- A boom slides over a fixed aluminium deck, 10 mm thick. This part stands on the deck and ends the boom's travel in both directions.
- The boom carries two rubber pads, 10 in diameter, that face each other 1,212 mm apart. Travel must be 1,200 mm.
- Pad centres: 38 above the deck, 6.5 behind the boom's rear face. The blocks that carry them reach 14 behind that face.
- Nothing may touch the boom itself or its guide shaft, which stands 3 out from the rear face, 19 above the deck. A cover stands 33 behind that face.
- Worst push: 170 N, from a motor that keeps driving.
- The deck can be reached from below.
- 300 needed a year, in a dusty workshop.

The travel settles one size: 1,212 less 1,200 leaves 12 mm for the post. I saw it from 12 x 15 mm steel bar, so both striking faces are the bar's own and need no milling. At 46 mm high it stands 3 mm above the top of the pads. Its front face is 4.5 mm behind the boom and 1.5 mm behind the guide shaft, and about 6 mm of each pad's face still meets it.

One M6 screw from below holds it, in a blind thread 12 mm deep in the sawn end. The push gives 170 x 38 = 6.5 N m at the foot, or about 19 MPa across the tapped section. To keep either edge of the foot from lifting, the lever is only a sixth of its 12 mm width, so the screw must clamp with 6,460 / 2 = 3.2 kN, which an M6 gives easily. Zinc plating keeps off rust.

The model, in build123d:

```python
"""Stop post."""

from build123d import *

UP = (Align.CENTER, Align.CENTER, Align.MIN)
DOWN = (Align.CENTER, Align.CENTER, Align.MAX)
PITCH = {1.6: 0.35, 3: 0.5, 4: 0.7, 5: 0.8, 6: 1, 8: 1.25}
TAP_DEPTH = {1.6: 5.5, 3: 7, 4: 10, 5: 12, 6: 12}  # full thread in a blind hole; the drill goes three pitches further
DOWEL_DEPTH = 10
RACK_H = 12
RACK_W = 15
STOP_POST_H = 46


def facing(at, way, x=None):
    """A place whose z points that way."""
    return Location(Plane(origin=at, x_dir=x, z_dir=way))


def blind(taps, dowels=()):
    """The room of blind tapped holes and dowel holes."""
    with BuildPart() as room:
        for d, at, way in taps:
            with Locations(facing(at, way)):
                Cylinder(d / 2, TAP_DEPTH[d], align=DOWN)
                Cylinder((d - PITCH[d]) / 2, TAP_DEPTH[d] + 3 * PITCH[d], align=DOWN)
        for d, at, way in dowels:
            with Locations(facing(at, way)):
                Cylinder(d / 2, DOWEL_DEPTH, align=DOWN)
    return room.part


height = STOP_POST_H

with BuildPart() as post:
    Box(RACK_H, RACK_W, height, align=UP)
    add(blind([(6, (0, 0, 0), (0, 0, -1))]), mode=Mode.SUBTRACT)

result = post.part
```
